A washer for the small end of a glass valve barrel, in which a plug turns.

- Job: pass an O-ring's 40 N to the glass, and keep the glass's drag away from the nut behind the O-ring. It must therefore turn with the plug and slip on the glass.
- Plug tail through it: 6.35 mm across, with one flat 2.3 mm from the axis.
- Glass face: flat from 9.5 to 13.4 mm diameter.
- O-ring on the other face: 6.3 mm bore, 2.4 mm cord.
- The tail stands 16 mm out of the glass; O-ring and nut need 8.5 mm of that.
- It slides on and off by hand for cleaning.
- No grease. Rinsed with solvents, 0 to 110 °C, autoclaved.
- 3,000 a year; no money for a special die.

Slipping on glass without grease, among solvents, calls for PTFE. The shape is flat, so it is laser-cut from 2 mm skived sheet, which needs no die, and tumbled to break the edges.

A diameter of 14.5 mm covers the whole flat of the glass. The O-ring presses on an 8.7 mm circle, while the glass starts at 9.5 mm. The washer thus bridges only 0.4 mm on the radius, little for 2 mm of thickness.

The hole is a D, 6.55 mm across with its flat 2.4 mm from the axis. This leaves 0.1 mm of play a side: it slides on by hand, yet the tail's flat carries it round. The drag to be carried is only about 10 N mm (40 N × 0.045 × 5.7 mm). The D's inside corners are rounded to 0.5 mm.

CAD program (FreeCAD, mm):

```python
"""Washer."""

import math

import FreeCAD as App
import Part
from FreeCAD import Vector

THREAD_D = 6.35
FLAT = 2.3  # from the axis down to the flat that keys the washer
WASHER_D = 14.5
WASHER_THICK = 2
WASHER_PLAY = 0.1  # a side
WASHER_CORNER_R = 0.5
WASHER_EDGE = 0.3

washer = Part.makeCylinder(WASHER_D / 2, WASHER_THICK)
rims = [e for e in washer.Edges if isinstance(e.Curve, Part.Circle)]
washer = washer.makeFillet(WASHER_EDGE, rims)

# D-hole on the plug's flat
hole_r = THREAD_D / 2 + WASHER_PLAY
flat_x = FLAT + WASHER_PLAY
flat_y = math.sqrt(hole_r**2 - flat_x**2)
top = Vector(flat_x, flat_y, 0)
bottom = Vector(flat_x, -flat_y, 0)
profile = Part.Wire([
    Part.Arc(top, Vector(-hole_r, 0, 0), bottom).toShape(),
    Part.LineSegment(bottom, top).toShape(),
])
hole = Part.Face(profile).extrude(Vector(0, 0, WASHER_THICK))
corners = [e for e in hole.Edges if e.BoundBox.ZLength > WASHER_THICK / 2]
hole = hole.makeFillet(WASHER_CORNER_R, corners)

result = washer.cut(hole)
Part.show(result)
```
